Design the ring that separates the two terminals of a vacuum capacitor and forms part of its vessel, with vacuum inside and room air outside. It must stand 15 kV peak along its outside and survive brazing at 790 °C. Take its lower end as datum. A copper cup enters from below with a 77.55 mm pilot and ends in a 1 mm thick edge, 1.5 mm above the datum. At 26 mm lies the flat face of a copper ring of 88 mm outside diameter, with a 77.55 mm pilot that reaches 1.3 mm down into the insulator. Both copper parts are about 75.5 mm inside. We need 1,500 a year.

Alumina insulates, holds vacuum and takes the furnace. It is pressed and fired as a ring with a 6.5 mm wall, 88 mm outside and 75 mm inside, its recesses left undersize. Its 26 mm height sees 15 / 26 = 0.58 kV/mm at proof. The outside is glazed so that it wipes clean.

Firing is not accurate enough for centring, so both ends and their recesses are ground in one holding. Each recess is 77.6 mm across and 1.5 mm deep and gives its pilot 0.05 mm play. Copper expands more than alumina, so that play closes early in the furnace and the parts centre themselves. The upper pilot stays 0.2 mm off its recess floor, so the copper ring rests on the end face. The flat lands are metallised for the braze, and the outer edges have 0.3 mm chamfers against chipping.

The part in OpenSCAD (millimetres):

```openscad
// Insulator. Both ends have a ground recess; the copper pilots grow into them in the furnace and centre themselves.

$fn = 192;

EDGE = 0.3;  // edge break
CERAMIC_Z = 30;
CAN_Z = 56;
CERAMIC_D = 88;
CERAMIC_H = CAN_Z - CERAMIC_Z;
CERAMIC_BORE = 75;
PILOT_D = 77.6;
PILOT_H = 1.5;
stock = 0;
eps = 0.01;

// cylinder centred on the origin, both rims chamfered by c
module chamfered_cylinder(r, h, c) {
    rotate_extrude()
        polygon([
            [0, -h / 2],
            [r - c, -h / 2],
            [r, -h / 2 + c],
            [r, h / 2 - c],
            [r - c, h / 2],
            [0, h / 2]
        ]);
}

module insulator() {
    translate([0, 0, CERAMIC_H / 2])
        difference() {
            chamfered_cylinder(CERAMIC_D / 2, CERAMIC_H + 2 * stock, EDGE + stock);

            // bore
            cylinder(d = CERAMIC_BORE, h = CERAMIC_H + 2 * stock + 2 * eps, center = true);

            // pilot recess in each end
            for (end = [0, 1])
                mirror([0, 0, end])
                    translate([0, 0, CERAMIC_H / 2 + stock - PILOT_H])
                        cylinder(r = PILOT_D / 2 - stock, h = PILOT_H + eps);
        }
}

insulator();
```
